The robot's left and right torso shells meet in a fore-and-aft seam at the foot of its neck, and need tying together there, both before and behind the neck. One design must serve both places.

Datum: the neck's axis at the shells' flat top. The neck is 47 across up to 6 mm above that top, then widens to 56, and a 120 mm platform is already fixed above it. The shells' opening round it is 48. Each shell offers pilot holes of 2.3 for 2.9 mm tapping screws, on a 74 circle, 30° to either side of the seam, with 5.7 mm of plastic to bite in.

It carries no load beyond the shells' own spring and a knock in a fall. It is in plain view and gets wet. Number needed: 120 a year.

A full ring can't pass the platform or the wider neck, so each piece is half a ring and slides in from the front or the back. Two identical halves go round the neck.

It is cut from 4 mm 6061-T6 sheet, then drilled. That thickness leaves 2 mm under the neck's flare, and a 9.5 mm screw still has 5.5 mm to bite in the shell.

The inner edge is 48 across, which leaves 0.5 mm round the neck. The outer edge is 84, so 3.4 mm of metal remain outside each 3.2 mm hole. Each half has one hole over either shell, and so bridges the seam. The ends stop 0.3 mm short of the centre line and can't jam against the other half. Black anodising suits the weather.

CAD program (CadQuery, mm):

```python
"""Neck skirt. Half a ring; one before the neck and one behind it tie the two shells together."""

import math
import cadquery as cq

SEAM = 0.3
NECK_FOOT = 47
NECK_SKIRT = 84
SKIRT_SHEET = 4
SKIRT_CIRCLE = 74
SKIRT_ANGLES = (-30, 30)


def polar(radius, angle):
    return radius * math.cos(math.radians(angle)), radius * math.sin(math.radians(angle))


half = cq.Workplane("XY").box(
    NECK_SKIRT - SEAM, 2 * NECK_SKIRT, SKIRT_SHEET, centered=(False, True, False)
).translate((SEAM, 0, 0))

result = (
    cq.Workplane("XY")
    .circle(NECK_SKIRT / 2)
    .circle((NECK_FOOT + 1) / 2)
    .extrude(SKIRT_SHEET)
    .intersect(half)
    .faces(">Z")
    .workplane(origin=(0, 0, SKIRT_SHEET))
    .pushPoints([polar(SKIRT_CIRCLE / 2, a) for a in SKIRT_ANGLES])
    .hole(3.2)
)
```
